- Guides a flat cable out of a small plastic case and keeps tugs off the solder joints.
- Datum: inner face of the case wall, z = 0, outward positive, centred on the cable.
- Wall: 1.1 mm thick, with an opening 5.8 mm wide and 2.8 mm high. The case splits along the opening's upper edge, so the grommet is laid in and the case closed on it.
- Cable: three wires side by side, each 1.3 mm thick, threaded through before soldering.
- Load: 10 N tug, from any side.
- Surroundings: dusty rooms, 0 to 40 °C.
- Demand: 200,000 a year.

The closing case can do the clamping if the part is soft, so it is moulded in TPE, which needs no curing.

Its neck is 0.3 mm larger than the opening each way, 6.1 x 3.1 mm. The cable slot is 3.9 x 1.3 mm, the size of the three wires. Above and below the wires there is 1.8 mm of rubber in all, so closing the case squeezes it by a sixth and grips the cable.

An inner flange, 7 x 4 mm and 0.9 mm thick, bears on the wall when the cable is pulled. Outside, a tapered nose 2.2 mm long supports the cable where it would otherwise bend over the wall's edge. A slide in the mould forms the straight slot. Whether the grip holds 10 N has to be tested.

The model, in build123d:

```python
"""Grommet. The lead runs along z, outward; z = 0 is the inside of the case's wall."""

from build123d import *

EDGE_R = 0.3
LOWER_SEAM = 6.5
REVEAL = 0.1  # the closed case's seam stays open so far, which adds to the opening's height
WALL = 1.1
WIRE_D = 1.3
GROMMET_Z, GROMMET_NECK_W, GROMMET_RIM, GROMMET_FLANGE_T, GROMMET_NOSE_L = 5.2, 5.8, 0.6, 0.9, 2.2
GROMMET_NECK_H = 2 * (LOWER_SEAM + REVEAL - GROMMET_Z)
GROMMET_SQUEEZE = 0.3  # its neck is so much larger than the notch: closing the case squeezes the rubber round the lead by a sixth


def level(z):
    return Plane.XY.offset(z)


flange_w, flange_h = GROMMET_NECK_W + 2 * GROMMET_RIM, GROMMET_NECK_H + 2 * GROMMET_RIM
with BuildPart() as grommet:
    with BuildSketch():
        RectangleRounded(flange_w, flange_h, GROMMET_RIM)
    extrude(amount=-GROMMET_FLANGE_T)
    with BuildSketch():
        RectangleRounded(GROMMET_NECK_W + GROMMET_SQUEEZE, GROMMET_NECK_H + GROMMET_SQUEEZE, EDGE_R)
    extrude(amount=WALL + 0.1)
    with BuildSketch(level(WALL + 0.1)):
        RectangleRounded(flange_w, flange_h, 2 * GROMMET_RIM)
    extrude(amount=GROMMET_NOSE_L, taper=12)
    with BuildSketch():
        SlotOverall(3 * WIRE_D, WIRE_D)
    extrude(amount=WALL + GROMMET_NOSE_L + 1, both=True, mode=Mode.SUBTRACT)

result = grommet.part
```
